- Carries the idler wheel at the far end of a toothed-belt drive. The shaft stands still and the wheel turns on its own bearings.
- Datum: the middle plane of the belt.
- The wheel's inner rings have a 10 mm bore and form a stack 31.9 mm wide, centred on the datum.
- A fork holds the shaft. Its rear ear lies 16 to 22 mm behind the datum, bored 10.02 mm; its front ear lies 16 to 20 mm ahead, bored 8.02 mm.
- Once fitted, the fork slides along a flat wall 22 mm behind the datum. The shaft goes in from that side beforehand and must not work out.
- Load: both belt runs pull the same way, 645 N each at peak, so about 1,300 N.
- Indoors, dry, behind a cover.
- 60 a year.

The shaft has to carry 1,300 N across two ears and stay put without a clip or a screw. A step does that. The body is 10 mm and the last 4 mm is an 8 mm pilot, so the shoulder stops against the front ear. The wall behind stops it the other way, with 0.2 mm of float, because the 10 mm body is 37.8 mm long in 38 mm of room.

Taking the load at the middle of a 37 mm span, the bending moment is 1,300 x 37 / 4 = 12 N m, which gives 122 MPa in a 10 mm shaft. At 8 mm throughout it would be about 240 MPa, roughly where 303 stainless yields.

It is turned from bar with its pilot in one chucking, parted off and chamfered. Small chamfers at both ends and at the step lead it through the reamed bores and the bearings. Stainless needs no plating, which would alter the fit.

The model, in FreeCAD:

```python
"""Idler shaft. Shut in between the fork's front ear and the wall behind the fork. The belt's middle plane is z = 0, and z points ahead."""

import FreeCAD as App
import Part
from FreeCAD import Vector

LEAD_IN = 0.5
FORK_Z = (-22, 20)
FORK_GAP = 32
IDLER_SHAFT_D = 10
IDLER_PILOT_D = 8


def turned(profile):
    """Revolves (diameter, z) corners about z."""
    points = [Vector(d / 2, 0, z) for d, z in profile]
    section = Part.Face(Part.makePolygon(points + points[:1]))
    return section.revolve(Vector(0, 0, 0), Vector(0, 0, 1), 360)


rear, step, front = FORK_Z[0] + 0.2, FORK_GAP / 2, FORK_Z[1]
shaft = turned([(0, rear), (IDLER_SHAFT_D - 2 * LEAD_IN, rear), (IDLER_SHAFT_D, rear + LEAD_IN), (IDLER_SHAFT_D, step - LEAD_IN), (IDLER_SHAFT_D - LEAD_IN, step),
                (IDLER_PILOT_D, step), (IDLER_PILOT_D, front - LEAD_IN), (IDLER_PILOT_D - 2 * LEAD_IN, front), (0, front)])

result = shaft
Part.show(result)
```
